Each knife rotor of a hedge trimmer turns at 3,400 rpm in two ball bearings, set apart in one housing to resist tipping. Something has to keep their outer rings apart.

- Bearings: 25 × 52 × 15 mm, sealed, in a straight 52 mm bore. They are put in one after the other from the same end.
- The inner rings are held apart by a sleeve on the shaft, 32 mm outside and 20 mm long, which turns.
- A circlip holds the outer rings together from the open end.
- This part stands still. It must touch the outer rings only, not the seals or inner rings.
- It must drop in and come out by hand when bearings are changed.

Four per machine, 80 a year.

The length has to equal the inner sleeve's, 20 mm. If the two differed, tightening the shaft would push the balls sideways against their tracks.

Outside I take 51.8 mm, 0.2 mm under the housing's bore, so the ring slides in and out by hand and still stays centred. Inside it is 45 mm. That leaves a 3.4 mm wall, which lands on the outer ring's shoulder and keeps 6.5 mm away from the turning sleeve.

It only carries push along its axis, so mild steel S235 is enough. I turn it, facing both ends square, because a crooked face would tilt a bearing. The edges have 0.5 mm chamfers, so no burr scrapes the bore or lifts a ring off its seat.

CAD program (FreeCAD, mm):

```python
"""Outer spacer."""

import FreeCAD as App
import Part
from FreeCAD import Vector

BEARING_D = 52
BEARING_GAP = 20


def tube_profile(bore, d, length, edge=0.5):
    """The half section of a plain sleeve with lead-in chamfers."""
    a, b = bore / 2, d / 2
    return [(a + edge, 0), (b - edge, 0), (b, edge), (b, length - edge), (b - edge, length), (a + edge, length), (a, length - edge), (a, edge)]


points = [Vector(x, 0, z) for x, z in tube_profile(45, BEARING_D - 0.2, BEARING_GAP)]
profile = Part.Face(Part.makePolygon(points + points[:1]))
spacer = profile.revolve(Vector(0, 0, 0), Vector(0, 0, 1), 360)

result = spacer
Part.show(result)
```
